We need the rear skin of a ventilated side cabinet, 425 mm wide.

Depths are from the rear face, heights from the floor.
- An extraction duct's collar, 147 mm inside, stands on the skin. It is centred on the width at a height of 620 mm, and 340 m³/h passes through it. With the duct off, fingers must not get in.
- The lower edge is at 100 mm. The deck's top, at 785 mm, is flush with the skin.
- The deck ends 60 mm from the rear face, and 17 mm from the sides. Between deck and rear face lies a frame tube, at 16 to 56 mm, its top at 783 mm. The skin must cover it.
- Side panels start at 76 mm.
- Caps rounded to 30 mm in plan and 16 mm over the edge close the top corners.
- Four brackets meet its inside.
- 30 a year, indoors.

Besides closing the cabinet's back, this skin has to cover a frame tube and guard a duct. It is 1.5 mm DC01 sheet, laser cut and rolled.

It turns both upright corners at 30 mm radius and runs 75 mm along the sides, leaving a 1 mm seam. The rear edge rolls over at 16 mm radius and continues as a flat strip to 59 mm, 1 mm short of the deck. The strip passes 0.5 mm above the tube. It also stays 0.5 mm clear of the rolled side edges, so each edge can be rolled by itself. The corners are left open for the caps.

Eleven upright slots form the duct's guard. They are 8 mm wide, too narrow for a finger, with 3 mm bars between. Their lengths, 86 to 140 mm, follow the collar's circle. Together they open about 10,400 mm², so the air passes at 340/3,600/0.0104 = 9 m/s.

CAD program (CadQuery, mm):

```python
"""Side rear panel."""

import math
import cadquery as cq

SIDE_L = 425
SKIRT_Z, DECK_Z = 100, 785
SKIN = 1.5
CORNER_R, EDGE_R = 30, 16  # upright corners, top edges
ROLL_Z = DECK_Z - EDGE_R
WRAP, REAR_STRIP = 75, 59  # how far the skin reaches round the sides, and over the top
VENT_W = 6
DUCT_Z = 620
DUCT_D = 150
PX = (1, 0, 0)
PY = (0, 1, 0)
NY = (0, -1, 0)
PZ = (0, 0, 1)


def top_roll(centre, along, length):
    """The rolled top edge of a wall, about an axis that runs along from centre, with the inside on its left."""
    r = EDGE_R - SKIN
    c = math.sqrt(0.5)
    return (
        cq.Workplane(cq.Plane(origin=(*centre, ROLL_Z), xDir=PZ, normal=along))
        .moveTo(EDGE_R, 0)
        .threePointArc((EDGE_R * c, EDGE_R * c), (0, EDGE_R))
        .lineTo(0, r)
        .threePointArc((r * c, r * c), (r, 0))
        .close()
        .extrude(length)
    )


def wrap_panel(length, strip=False):
    """A wall that turns both upright corners; with strip, it runs on over the top."""
    height = ROLL_Z - SKIRT_Z
    inside = (
        cq.Workplane("XY", origin=(SKIN, SKIN, SKIRT_Z))
        .box(length - 2 * SKIN, WRAP - SKIN, height, centered=False)
        .edges("|Z and <Y")
        .fillet(CORNER_R - SKIN)
    )
    panel = (
        cq.Workplane("XY", origin=(0, 0, SKIRT_Z))
        .box(length, WRAP, height, centered=False)
        .edges("|Z and <Y")
        .fillet(CORNER_R)
        .cut(inside)
        .union(top_roll((CORNER_R, EDGE_R), PX, length - 2 * CORNER_R))
        .union(top_roll((EDGE_R, WRAP), NY, WRAP - CORNER_R))
        .union(top_roll((length - EDGE_R, CORNER_R), PY, WRAP - CORNER_R))
    )
    if strip:
        edge = EDGE_R + 0.5
        panel = panel.union(
            cq.Workplane("XY", origin=(edge, EDGE_R, DECK_Z - SKIN))
            .box(length - 2 * edge, REAR_STRIP - EDGE_R, SKIN, centered=False)
            .edges("|Z and <Y")
            .fillet(CORNER_R - edge)
        )
    return panel


panel = wrap_panel(SIDE_L, strip=True)

# guards the duct
for x in range(-55, 56, 11):
    vent_h = 2 * round(math.sqrt((DUCT_D / 2 - 5) ** 2 - x * x))
    panel = panel.cut(
        cq.Workplane("XY", origin=(SIDE_L / 2 + x, 0, DUCT_Z))
        .box(VENT_W + 2, SKIN, vent_h, centered=(True, False, True))
        .edges("|Y")
        .fillet(3)
    )

result = panel
```
